Two upright posts guide a sliding bridge in a scrubbing robot, with a coil spring round each that presses the bridge down. We need the spring's upper seat, which must also limit how far the bridge rises.

Measure up from the shelf on which the post stands:

- Post: stainless steel, 10 across, with a 16 mm head whose underside is 80 up.
- Spring: stainless steel, 14 inside, 18 outside, 77 long when free; it closes solid at 32. It should be 72 long when the bridge is down.
- Lower seat: the flange of the bridge's bush, 19 across, its top 5 up when the bridge is down.
- The bridge may rise by 24 and no more.

At that end an actuator can push with 325 N on each post. The place is damp, and the bridge moves slightly all day. Make 600 a year.

One round part can do both jobs: a flange for the spring and a stem inside it for the stop.

The spring starts 5 up and is 72 long, so its upper end lies at 77. That leaves exactly 3 for the flange under the post's head. It is 20 across, a little more than the spring.

After 24 of rise the bush's flange is 29 up, so the stem reaches down from 77 to 29: 48 long. The spring is then 48 long too, well above its solid 32, so the stem takes the blow and not the coils.

The stem is 13.4 across, which guides the spring with 0.3 to spare all round, and its end is tapered to lead the coils on. The bore of 10.1 slips over the post. At the thin end 325 N acts on 41 mm²: 8 MPa. Aluminium 6061 is plenty and turns quickly from bar. Left bare, though, it would corrode in the damp where it touches the stainless post and spring, and the coils rub on it all day. So it is hard-anodised, 25 µm thick, which narrows the bore by only 0.025, to 10.075: it still slips over the post. The model below has the sizes before anodising.

The model, in FreeCAD:

```python
"""Spring guide, aluminium 6061, hard-anodised 0.025 thick; sizes are before anodising. The spring's upper seat; its stem ends the bridge's travel. z = 0 is the flange's underside, 77 above the shelf."""

import FreeCAD as App
import Part
from FreeCAD import Vector

PIN = 10
BRIDGE_T = 4
BRIDGE_POST_H = 80
GUIDE_FLANGE = 3
DECK_FLOAT = 24
DECK_SPRING = dict(wire=2, outer=18, active_coils=14, free_length=77, fitted_length=BRIDGE_POST_H - BRIDGE_T - 1 - GUIDE_FLANGE)

GUIDE_END, GUIDE_BORE = DECK_FLOAT - DECK_SPRING["fitted_length"], PIN + 0.1

tip = Part.makeCone(6.2, 6.7, 1, Vector(0, 0, GUIDE_END))
stem = Part.makeCylinder(6.7, -GUIDE_END - 1, Vector(0, 0, GUIDE_END + 1))
flange = Part.makeCylinder(10, GUIDE_FLANGE)
bore = Part.makeCylinder(GUIDE_BORE / 2, GUIDE_FLANGE - GUIDE_END + 2, Vector(0, 0, GUIDE_END - 1))

result = flange.multiFuse([stem, tip]).cut(bore).removeSplitter()
Part.show(result)
```
